- Backbone of a 6.8 kg tracked pipe crawler: joins two tracks, a camera and a towing frame. 60 a year.
- Datum: x from the centreline, y rearward from the front axle, heights from the floor.
- Tracks: a lug each side, top face at height 40, reaching in from x = ±24.1 to ±10, with M5 threads at x = ±16.5, y = 47 and 68. Shoulders stand at x = ±24.1.
- Camera: two feet on top, M5 threads at x = ±18.5, y = 24 and 116.
- Towing frame: 32 mm wide, underneath, from y = 112 rearward, its front corners rounded to a 14 mm radius to clear the heads of the camera's screws; M5 screws from below at x = 0, y = 120, 136 and 152.
- Payload of 16 kg: hangs on M5 screws at x = 0, y = 45, 65 and 85.
- Two 7 mm leads rise past the tail, from x = ±23 at y = 142 to ±14 at y = 175.
- Worst load: 450 N straight up, 410 mm behind the axle.
- Wet, often salty. The crawler is short of grip, so weight here is welcome.

The haul on the towing frame sets the section. At y = 67 the rear track screws' holes and a payload thread overlap, and 34.7 of the plate's 48 mm is left. At 12 mm thick the modulus is 34.7 × 12² / 6 = 833 mm³. The lever is 410 − 67 = 343 mm, so the stress is 185 MPa, under the 205 MPa or so at which 316 yields.

Aluminium would carry this too, but stainless puts about 0.65 kg between the tracks, where it adds grip, and needs no coating. The tracks' lugs, the camera's feet and the towing frame are aluminium, which bare stainless eats away in salt water, so the spine is laid in with barrier paste.

The outline is laser-cut from plate, then the holes are drilled and tapped. At 48 mm it lies between the track shoulders with 0.1 mm each side. The laser holds only about ±0.3 mm on the width of such thick plate, so a wide one pushes each track out by 0.15 − 0.1 = 0.05 mm. The tracks are fitted from the sides, and the 0.25 mm of play round their screws allows that. Screws into tracks and camera pass through clear holes; payload and towing frame get M5 threads through the full 12 mm. The tail narrows to 26 mm so that the two leads can rise past it.

The model, in build123d:

```python
"""Spine. Here the front axle lies at y = 66, so each y is 66 mm more than in the brief; x and heights are the same."""

import math
from collections import namedtuple
from build123d import *

PITCH = {2: 0.4, 2.5: 0.45, 3: 0.5, 4: 0.7, 5: 0.8}
CLEARANCE = {2: 2.4, 2.5: 2.9, 3: 3.4, 4: 4.5, 5: 5.5}
DRILL_POINT = 140
SIDES = (1, -1)
PZ = (0, 0, 1)
NZ = (0, 0, -1)
TRACK_X, AXLE_Y, AXLE_Z, WHEELBASE = 60, 66, 30, 130
LUG_Y = 10
LUG_SCREWS = (47, 68)
LUG_SCREW_Z = 43.5
SPINE_Z, SPINE_T, SPINE_HALF, SPINE_FRONT, SPINE_END = AXLE_Z + LUG_Y, 12, 24, 70, 226
DECK_Z = SPINE_Z + SPINE_T
PAYLOAD_Y, PAYLOAD_PITCH = AXLE_Y + WHEELBASE / 2, 20  # three M5 under the middle of the tracks, for ballast, magnets or tools
SADDLE_Y = 166
CRADLE_Y = 76
CRADLE_W = 28
SADDLE_SCREW_X = 18.5
CRADLE_SCREW_Y, SADDLE_SCREW_Y = CRADLE_Y + CRADLE_W / 2, SADDLE_Y + 16  # the cradle is the camera's front foot, the saddle its rear one
FRAME_SCREW_YS = (186, 202, 218)
FRAME_HALF = 16
Bore = namedtuple("Bore", "at way d depth through thread pitch ream sink head", defaults=(True, 0, 0, False, 0, None))


def clear(at, way, m, depth, head=None):
    """Clearance hole for a screw; head is a counterbore's diameter and depth."""
    return Bore(at, way, CLEARANCE[m], depth, head=head)


def tapped(at, way, m, depth, through=False, pitch=None):
    """A blind thread is drilled two pitches deeper than it is tapped."""
    pitch = pitch or PITCH[m]
    return Bore(at, way, m, depth if through else depth + 2 * pitch, through, depth, pitch)


def pilot(hole):
    """The drill that goes before the tap or reamer."""
    return round((hole.d - hole.pitch) * 20) / 20 if hole.thread else hole.d - 0.2 * hole.ream


def bores(holes):
    for hole in holes:
        r, drill_r = hole.d / 2, pilot(hole) / 2
        if hole.head:
            rim = [(hole.head[0] / 2, 0), (hole.head[0] / 2, hole.head[1]), (r, hole.head[1])]
        else:
            rim = [(hole.sink / 2, 0), (r, hole.sink / 2 - r)] if hole.sink else [(r, 0)]
        if hole.through:
            tip = [(r, hole.depth), (0, hole.depth)]
        else:
            full, end = hole.thread or hole.depth, hole.depth + 0.7 * hole.ream
            tip = [(r, full), (drill_r, full), (drill_r, end), (0, end + drill_r / math.tan(math.radians(DRILL_POINT / 2)))]
        outline = Plane(hole.at, z_dir=hole.way) * Plane.XZ.location * rounded([(0, 0), *rim, *dict.fromkeys(tip)])
        revolve(outline, axis=Axis(hole.at, hole.way), mode=Mode.SUBTRACT)


def rounded(corners):
    """A face through corners (x, y), or (x, y, radius) where they are round."""
    edges, ends = [], []
    for before, here, after in zip(corners[-1:] + corners[:-1], corners, corners[1:] + corners[:1]):
        p = Vector(here[:2])
        if len(here) == 2:
            ends.append((p, None, p))
            continue
        a, b = (Vector(before[:2]) - p).normalized(), (Vector(after[:2]) - p).normalized()
        half = math.radians(a.get_angle(b)) / 2
        back = here[2] / math.tan(half)
        ends.append((p + a * back, p + (a + b).normalized() * (here[2] / math.sin(half) - here[2]), p + b * back))
    for (start, middle, end), (following, _, _) in zip(ends, ends[1:] + ends[:1]):
        if middle:
            edges.append(Edge.make_three_point_arc(start, middle, end))
        if (following - end).length > 1e-6:
            edges.append(Edge.make_line(end, following))
    return Face(Wire(edges))


def both_sides(corners):
    """The right half of an outline, and its mirror image."""
    return [*corners, *[(-x, *rest) for x, *rest in reversed(corners)]]


def on_z(z):
    return Plane.XY.offset(z)


def pad(face, plane, height, mode=Mode.ADD):
    extrude(plane * face, amount=abs(height), dir=plane.z_dir * math.copysign(1, height), mode=mode)


SADDLE_BOLTS = [clear((s * SADDLE_SCREW_X, y, SPINE_Z), PZ, 5, SPINE_T) for y in (CRADLE_SCREW_Y, SADDLE_SCREW_Y) for s in SIDES]
LUG_BOLTS = [clear((s * (TRACK_X - LUG_SCREW_Z), AXLE_Y + x, DECK_Z), NZ, 5, SPINE_T) for s in SIDES for x in LUG_SCREWS]
PAYLOAD_YS = [PAYLOAD_Y + k * PAYLOAD_PITCH for k in (-1, 0, 1)]
SPINE_HOLES = [*SADDLE_BOLTS, *LUG_BOLTS, *[tapped((0, y, SPINE_Z), PZ, 5, SPINE_T, True) for y in (*PAYLOAD_YS, *FRAME_SCREW_YS)]]

half = [(SPINE_HALF, SPINE_FRONT, 10), (SPINE_HALF, 196, 6), (FRAME_HALF - 3, 214, 10), (FRAME_HALF - 3, SPINE_END, 4)]
with BuildPart() as spine:
    pad(rounded(both_sides(half)), on_z(SPINE_Z), SPINE_T)
    bores(SPINE_HOLES)

result = spine.part
```
